Fifty field robots a year need a weatherproof front cover, open at the back, that lets a radio antenna inside work at 2.4 to 8 GHz. From mid-width, the frame's front end and the ground: the body is 443 mm wide and 250 to 540 mm high; five M4 screws a side sit 11 mm ahead, from 285 mm up in 57.5 mm steps; lamps have M10 studs (±172, 403 up), a number plate M3 screws (±88, 356 up). Bumper rods of 12 mm slide through (±125, 284 up), and 20 mm posts rise through the top (±184, 33 ahead), with screws reached from below. The 22 mm square bumper bar, 282 mm up, has its back 176 mm ahead when pressed in, and nothing may stand further forward than its front.

The antenna rules out metal, and 50 a year don't pay for an injection mould. I vacuum form ASA, which stands sunlight, over one plug, then trim, drill and paint it. The skin's 0.34 m² are drawn from an opening of 0.13 m², so the sheet thins about 2.6 times. The 3 mm wall therefore takes an 8 mm sheet, blown into a bubble first so that it thins evenly; a 3 mm sheet would end little over 1 mm thick.

The form comes off forward, so the flanks have 3 degrees of draft and the long edges a 10 mm radius, which also keeps the sheet from thinning too far at corners. The face is 189 mm ahead of the frame. A band about 290 mm wide stands 3 mm proud and stiffens it, and carries the number plate.

Below, the face curves back with a 55 mm radius. At the band that clears the pressed-in bumper bar by 1.6 mm; only the rods and posts pass closer, in their holes. The plug sets the inside, so a thicker wall eats into this gap: measure the first cover there, and cut the plug back by whatever exceeds 3 mm.

The rods' holes are 15 mm, so the cover never guides them. The posts get 21 mm, with 11.5 mm holes below for the driver. Alone, that would leave a 0.5 mm gap round each post and let rain in, so I close it with a 19 x 3 mm O-ring, stretched over the post and pushed down onto the cover. It is of EPDM, which stands weather and ozone even when stretched. What gets in round the rods runs down the sloping floor and out at the back edge.

The model, in build123d:

```python
"""Nose cap. x: to the robot's left from mid-width, y: to its rear, z: up from the ground.

The frame's front end, where the seam with the body lies, is at y = -370, so "ahead" is toward smaller y.
"""

import math
from build123d import *

SIDES = (1, -1)  # left, right
CLEAR = {3: 3.4, 4: 4.5, 5: 5.5, 6: 6.6, 8: 9, 10: 11, 12: 12.5}  # clearance holes
FRAME_X = 220
SEAM_Y = -370
SKIRT_Z = 250
RIM_Z = 540
SEAM_GAP = 0.5
SEAM_PITCH = 57.5
NOSE_SCREW_Y, NOSE_SCREW_Z = -381, [285 + SEAM_PITCH * k for k in range(5)]
NOSE_X, NOSE_WALL, NOSE_EDGE, NOSE_DRAFT, NOSE_Y = 223, 3, 10, 3, -559
NOSE_SIDE = [(SEAM_Y, 537, 0), (-465, 522, 300), (NOSE_Y, 482, 70), (NOSE_Y, 296, 55), (-460, 262, 250), (SEAM_Y, SKIRT_Z, 0)]  # y, z, radius
BAND_X, BAND, BAND_R = 147, 3, 6  # the raised middle band
LAMP_X = 172
LAMP_Z = 403
LAMP_STUD = 10
PLATE_Z = 356
PLATE_SCREW_X = 88
ACCESS_D = 11.5  # for the driver, under the posts
RAIL_Z = 625
HOOP_X, HOOP_Y = 184, -403
SOCKET_D = 20
BUMPER_Y = -554
BUMPER_ROD_X = 125
BUMPER_ROD = 12
BUMPER_ROD_Z = 284
POST = 20
WELL_X = FRAME_X - POST
UP = (Align.CENTER, Align.CENTER, Align.MIN)
Y = Vector(0, 1, 0)
Z = Vector(0, 0, 1)


def holes(d, depth, way, points):
    """Round holes in the part being built, from each point along way."""
    with Locations(*[Plane(p, z_dir=way) for p in points]):
        Cylinder(d / 2, depth, align=UP, mode=Mode.SUBTRACT)


def nose_outline(grow, past):
    """The nose from the side, grown all round and drawn on past the seam."""
    ends = [Vector(*a[:2]) + (Vector(*a[:2]) - Vector(*b[:2])).normalized() * (past + 20) for a, b in (NOSE_SIDE[:2], NOSE_SIDE[:-3:-1])]
    with BuildSketch(Plane.YZ) as side:
        Polygon(ends[0], *[p[:2] for p in NOSE_SIDE[1:-1]], ends[1], align=None)
        for y, z, radius in NOSE_SIDE[1:-1]:
            fillet(side.vertices().sort_by_distance((y, z))[0], radius)
        if grow:
            offset(amount=grow, kind=Kind.INTERSECTION)
    return side.sketch


def nose_half_width(y, inset=0):
    return NOSE_X - inset + (y - SEAM_Y) * math.tan(math.radians(NOSE_DRAFT))


def nose_form(inset, past=0):
    """The solid under the nose's skin: inset 0 is its outside, inset NOSE_WALL its inside."""
    def flanks(part, beyond):
        return [e for e in part.edges() if abs(e.center().X) > beyond - 0.01 and e.center().Y < SEAM_Y]

    foot = BAND_X + BAND - inset * math.tan(math.pi / 8)
    with BuildPart() as band:
        extrude(nose_outline(BAND - inset, past), amount=foot, both=True)
        chamfer(flanks(band, foot), 2 * BAND)
        fillet([e for e in flanks(band, foot - 2 * BAND) if abs(e.center().X) < foot - 1.9 * BAND], BAND_R - inset)
    with BuildPart() as form:
        extrude(nose_outline(-inset, past), amount=NOSE_X + 5, both=True)
        with BuildSketch():
            half = [(nose_half_width(y, inset), y) for y in (NOSE_Y - 20, SEAM_Y + past + 40)]
            Polygon(*half, *[(-x, y) for x, y in half[::-1]], align=None)
        extrude(amount=RAIL_Z, mode=Mode.INTERSECT)
        fillet(flanks(form, WELL_X), NOSE_EDGE - inset)
        add(band.part)
        split(bisect_by=Plane((0, SEAM_Y + past, 0), z_dir=-Y))
    return form.part


def nose_normal(side):
    return Vector(side * math.cos(math.radians(NOSE_DRAFT)), -math.sin(math.radians(NOSE_DRAFT)), 0)


def nose_screws(side):
    return [Vector(side * nose_half_width(NOSE_SCREW_Y), NOSE_SCREW_Y, z) for z in NOSE_SCREW_Z]


NOSE_HOLES = [  # diameter, depth, way, mouths
    *[(CLEAR[4], 8, -nose_normal(s), [p + nose_normal(s) for p in nose_screws(s)]) for s in SIDES],
    (LAMP_STUD + 0.5, 8, Y, [(s * LAMP_X, NOSE_Y - 1, LAMP_Z) for s in SIDES]),
    (CLEAR[3], 8, Y, [(s * PLATE_SCREW_X, NOSE_Y - BAND - 1, PLATE_Z) for s in SIDES]),
    (BUMPER_ROD + 3, 80, Y, [(s * BUMPER_ROD_X, BUMPER_Y, BUMPER_ROD_Z) for s in SIDES]),
    (SOCKET_D + 1, 20, -Z, [(s * HOOP_X, HOOP_Y, RIM_Z) for s in SIDES]),  # a 19 x 3 O-ring on each post keeps rain out
    (ACCESS_D, 16, Z, [(s * HOOP_X, HOOP_Y, SKIRT_Z) for s in SIDES]),
]

with BuildPart() as nose:
    add(nose_form(0, -SEAM_GAP))
    add(nose_form(NOSE_WALL, 1), mode=Mode.SUBTRACT)
    for hole in NOSE_HOLES:
        holes(*hole)

result = nose.part
```
